- Joins the lower ends of three tubes to a universal-joint yoke, at the foot of a telescopic shaft.
- Datum: shaft axis and the yoke's mating face; up is positive.
- Yoke, below: 35 mm face, 16.7 mm spigot 4 mm high, central M6 thread, and a 3 mm dowel at 12 mm radius, in line with one tube, standing out 4 mm.
- Tubes, above: 15.8 mm, on 27 mm radius at 120°. Each has an M6 thread 12 mm deep in its end.
- All M6 screws are 16 mm long with 10 mm heads.
- A rubber buffer with an 11.6 mm stem, 3.5 mm long, is pushed in at the centre from above.
- Torque: 12 Nm, reversing, about 150 N at each tube.
- Hosed; water must drain.
- 120 a year.

Everything here swings with the tool, so the star is milled from 6061 plate, in two set-ups on a five-axis mill, which also drills the nine drain holes from the sides.

Each tube stands 24 mm deep in a 22 mm sleeve with 3.1 mm of wall, which holds it upright against its 150 N. Below it a 4 mm floor is left for the screw. A 16 mm screw then uses all 12 mm of thread in the tube, and its head is sunk in the underside, clear of the yoke.

At the centre one 11 mm hole does two jobs. The yoke's screw head lies at its bottom, on 3.5 mm of floor, and the buffer's stem grips in its mouth, 0.5 mm above the head.

If the screw's friction failed, the dowel would take 12 / 0.012 = 1,000 N, or 83 MPa on the aluminium.

Three 3 mm holes at the floor of each sleeve drain the gap round the tube. Centred 13 mm above the yoke's face, they would begin 1.5 mm above the floor, and water would stay below them. So their centres lie at 11.3 mm, where they cut 0.2 mm into the floor's rim and leave no sill. The drill stops just inside the wall, to spare the floor under the tube.

CAD program (CadQuery, mm):

```python
"""Foot star."""

import math
import cadquery as cq

CLEAR = {3: 3.4, 4: 4.5, 5: 5.5, 6: 6.6}
COUNTERBORE = {3: 6.2, 4: 7.5, 6: 11}
LEAD = 0.5  # lead-in chamfer
PILOT_PLAY = 0.1
TUBE_GAP = 0.3
STAR_R = 27
STAR_SLEEVE = 22
STAR_WAIST = 15
STAR_WEB = 18
FOOT_H = 34
FLUSH_D = 3
FLUSH_TURNS = (-70, 0, 70)
CENTRE_D = 20
CENTRE_WALL = 1.5
OUTER_D = 15.8
FOOT_FLOOR = 10
SPIGOT_L = 4
DOWEL_R = 12
SPIGOT_D = CENTRE_D - 2 * CENTRE_WALL - TUBE_GAP + PILOT_PLAY  # seat of the yoke's spigot, which is sized to fit a 20 x 1.5 mm tube as well


def polar(r, angle):
    return r * math.cos(math.radians(angle)), r * math.sin(math.radians(angle))


def bolt_circle(d, count, first=0):
    return [polar(d / 2, first + 360 * k / count) for k in range(count)]


STAR = bolt_circle(2 * STAR_R, 3)


def star_section(sleeve):
    """Three sleeves joined by hollow flanks."""
    x, y = polar(STAR_R, 60)
    r = sleeve / 2
    flank = (y**2 + (STAR_WAIST - x) ** 2 - r**2) / (2 * (r + x - STAR_WAIST))
    # where the first sleeve runs into its flank
    hx, hy = polar(STAR_WAIST + flank, 60)
    tx = STAR_R + (hx - STAR_R) * r / (r + flank)
    ty = hy * r / (r + flank)
    reach, turn = math.hypot(tx, ty), math.degrees(math.atan2(ty, tx))

    section = cq.Workplane("XY").moveTo(*polar(reach, -turn))
    for a in (0, 120, 240):
        section = (
            section
            .threePointArc(polar(STAR_R + r, a), polar(reach, a + turn))
            .threePointArc(polar(STAR_WAIST, a + 60), polar(reach, a + 120 - turn))
        )
    return section.close()


def make_star(height, sleeve=STAR_SLEEVE):
    return (
        star_section(sleeve)
        .extrude(STAR_WEB)
        .faces(">Z").workplane(origin=(0, 0, 0))
        .pushPoints(STAR)
        .circle(sleeve / 2)
        .extrude(height - STAR_WEB)
    )


BUFFER_SEAT, FOOT_SCREW_Z, FOOT_SEAT = 11, 8, 6

DRAIN_BITE = 0.2  # the drain holes cut so far into the sleeve's floor, and leave no sill
DRAIN_L = (STAR_SLEEVE - OUTER_D) / 2 + 0.4  # just through the sleeve's wall
DRAIN_Z = FOOT_FLOOR + FLUSH_D / 2 - DRAIN_BITE

drain = (
    cq.Workplane("YZ", origin=(STAR_SLEEVE / 2 - DRAIN_L, 0, DRAIN_Z))
    .circle(FLUSH_D / 2)
    .extrude(DRAIN_L + 1)
)

# sleeves
star = (
    make_star(FOOT_H)
    .faces(">Z").workplane(origin=(0, 0, 0))
    .pushPoints(STAR)
    .cboreHole(CLEAR[6], OUTER_D, FOOT_H - FOOT_FLOOR)
)
star = star.faces(">Z").edges(cq.selectors.RadiusNthSelector(0)).chamfer(LEAD)
star = (
    star.copyWorkplane(cq.Workplane("XY"))
    .pushPoints(STAR)
    .circle(COUNTERBORE[6] / 2)
    .cutBlind(FOOT_SEAT)
)
for a in (0, 120, 240):
    for turn in FLUSH_TURNS:
        star = star.cut(
            drain.rotate((0, 0, 0), (0, 0, 1), turn)
            .translate((STAR_R, 0, 0))
            .rotate((0, 0, 0), (0, 0, 1), a)
        )

# centre
star = (
    star.copyWorkplane(cq.Workplane("XY", origin=(0, 0, STAR_WEB)))
    .pushPoints([(0, 0)])
    .cboreHole(CLEAR[6], BUFFER_SEAT, STAR_WEB - FOOT_SCREW_Z)
)
star = (
    star.copyWorkplane(cq.Workplane("XY"))
    .circle(SPIGOT_D / 2)
    .cutBlind(SPIGOT_L + 0.5)
)
star = (
    star.faces("<Z")
    .edges(cq.selectors.NearestToPointSelector((0, 0, 0)))
    .chamfer(LEAD)
)
star = (
    star.copyWorkplane(cq.Workplane("XY"))
    .pushPoints([(DOWEL_R, 0)])
    .circle(3 / 2)
    .cutBlind(6)
)

result = star
```
